A pool robot's debris basket has coarse mesh over the windows in its four walls, and needs a removable liner that stops dirt down to 50 microns at 12 m³/h. Inside the mesh the basket measures about 179 × 80 mm at its floor and 188 × 136 mm at the top, 216 mm higher at mid-length; its front wall leans out by 13°, its corners have a radius of about 10 mm, and its top edge slopes at 15.7° under a hinged screen. Water flows outward through the walls, between the windows are solid bars 8 mm wide, and the owner takes the liner out by hand to rinse it. One goes into each of 30,000 robots a year.

The flow presses the liner against the mesh, so it needs no frame; it only has to stand up and cover every window. Needled felt 2 mm thick does both.

It is one strip, die-cut flat and folded hot at the four corners. Four loose panels would leave four gaps for dirt, while the strip has a single seam. That seam is a 0.3 mm butt joint near a rear corner, over a solid bar, where no water passes.

The folds have an inner radius of 8 mm, so 10 mm outside, which fits the basket's corners. Because the walls lean by different amounts, the panels are cut as tapered pieces that stand flat on the mesh after folding. The upper edge follows the slope of the screen and ends 3 to 4 mm below its skirt at the front and sides, and about 6 mm below it at the rear, so the screen shuts without crushing the felt.

CAD program (CadQuery, mm):

```python
"""Fine filter pad."""

import math
import cadquery as cq

SIDES = (1, -1)
DECK_LINE = ((-161, 230.5), (53, 290.5), (167.5, 252.5), 155)
BASKET_Y, BASKET_WALL, BASKET_R = -50, 2.2, 12
BASKET_FLOOR = (40, 92, -72, 13)  # z, half width, front, rear
BASKET_TOP = (280, 97, -127, 19.5)
LEDGE_W = -3.5
WINDOW_Z, WINDOW_BAR = 62, 8
MESH_T = 0.5
PAD_T, PAD_R, PAD_SEAM = 2, 8, (4, 0.3)  # the fine pad: thickness, inner radius of its folds, and its seam's place and width


def slope(degrees):
    return math.tan(math.radians(degrees))


def level(line, y):
    """The height of a line at y."""
    (y0, z0), (y1, z1), (y2, z2), r = line
    a, b = math.atan2(z1 - z0, y1 - y0), math.atan2(z2 - z1, y2 - y1)
    t = r * math.tan((a - b) / 2)
    if not y1 - t * math.cos(a) < y < y1 + t * math.cos(b):
        return z1 + (y - y1) * math.tan(a if y < y1 else b)
    cy, cz = y1 - t * math.cos(a) + r * math.sin(a), z1 - t * math.sin(a) - r * math.cos(a)
    return cz + math.sqrt(r * r - (y - cy) ** 2)


TILT = math.degrees(math.atan2(DECK_LINE[1][1] - DECK_LINE[0][1], DECK_LINE[1][0] - DECK_LINE[0][0]))
DECK = cq.Location((0, BASKET_Y, level(DECK_LINE, BASKET_Y)), (1, 0, 0), TILT)  # the frame of x, v and w


def on_deck(x, v, w):
    return (DECK * cq.Location((x, v, w))).toTuple()[0]


def basket_at(z, inset=0):
    """Half width, front and rear of the basket at a height."""
    f = (z - BASKET_FLOOR[0]) / (BASKET_TOP[0] - BASKET_FLOOR[0])
    half, front, rear = (a + f * (b - a) for a, b in zip(BASKET_FLOOR[1:], BASKET_TOP[1:]))
    return half - inset, front + inset, rear - inset


def wall_corners(wall, inset):
    """The corners of the flat part of a wall ("front", "rear", or a side, 1 or -1), anticlockwise from below."""
    def corner(end, top):
        z = WINDOW_Z - WINDOW_BAR
        for _ in range(8):
            half, front, rear = basket_at(z, inset)
            edge = BASKET_R - inset + 0.5
            x, y = (wall * half, (front + edge, rear - edge)[end]) if wall in SIDES else ((edge - half, half - edge)[end], front if wall == "front" else rear)
            if top:
                z = on_deck(0, 0, 0)[2] + (y - BASKET_Y) * slope(TILT) - 10
        return cq.Vector(x, y, z)
    return [corner(0, 0), corner(1, 0), corner(1, 1), corner(0, 1)]


def mesh_plane(wall):
    """On the inner face of a wall, z toward the inside on the rear and left."""
    a, b, _, d = wall_corners(wall, BASKET_WALL)
    return cq.Plane(a, b - a, (b - a).cross(d - a))


def meet(*planes):
    """The common point of three planes, each given by a point and a normal."""
    (p, a), (q, b), (r, c) = planes
    total = b.cross(c) * p.dot(a) + c.cross(a) * q.dot(b) + a.cross(b) * r.dot(c)
    return total * (1 / a.dot(b.cross(c)))


def pad_folds():
    """The fine pad's four folds, anticlockwise from the rear left: the two ends of each one's axis, and the outward normals of the walls before and after it."""
    walls = ["rear", -1, "front", 1]
    outward = {wall: mesh_plane(wall).zDir * (1 if wall in ("front", 1) else -1) for wall in walls}
    floor = (cq.Vector(0, 0, BASKET_FLOOR[0] + BASKET_WALL + (PAD_R + PAD_T) * slope(13)), cq.Vector(0, 0, 1))
    ledge = (cq.Vector(on_deck(0, 0, LEDGE_W - 3.5)), cq.Plane(DECK).zDir)
    folds = []
    for a, b in zip(walls, walls[1:] + walls[:1]):
        inner = [(mesh_plane(w).origin - outward[w] * (MESH_T + PAD_T + PAD_R), outward[w]) for w in (a, b)]
        folds.append((meet(*inner, floor), meet(*inner, ledge), outward[a], outward[b]))
    return folds


def pad_panels():
    """The corners of its five flat panels, on their inner face: foot and head of the start, head and foot of the end. The seam lies on a bar of the rear wall."""
    folds = pad_folds()
    edge = lambda fold, k: [p + fold[k] * PAD_R for p in fold[:2]]
    seam = lambda x: [p + cq.Vector(x, 0, 0) for p in edge(folds[0], 2)]
    starts, ends = [seam(PAD_SEAM[0]), *(edge(fold, 3) for fold in folds)], [*(edge(fold, 2) for fold in folds), seam(sum(PAD_SEAM))]
    return [(*a, *b[::-1]) for a, b in zip(starts, ends)]


def polygon_face(corners):
    return cq.Face.makeFromWires(cq.Wire.makePolygon(corners, close=True))


def make_fine_pad():
    """A strip of felt, folded hot into a liner that stands in the basket and covers all its windows. The flow presses it onto the mesh."""
    folds = pad_folds()
    solids = []
    for corners, normal in zip(pad_panels(), [folds[0][2], *(fold[3] for fold in folds)]):
        solids.append(cq.Solid.extrudeLinear(polygon_face(corners), normal * PAD_T))
    for foot, head, before, after in folds:
        section = polygon_face([p + before * r for p, r in ((foot, PAD_R), (head, PAD_R), (head, PAD_R + PAD_T), (foot, PAD_R + PAD_T))])
        solids.append(cq.Solid.revolve(section, math.degrees(before.getAngle(after)), foot, head))
    return cq.Workplane().newObject(solids).combine()


result = make_fine_pad()
```
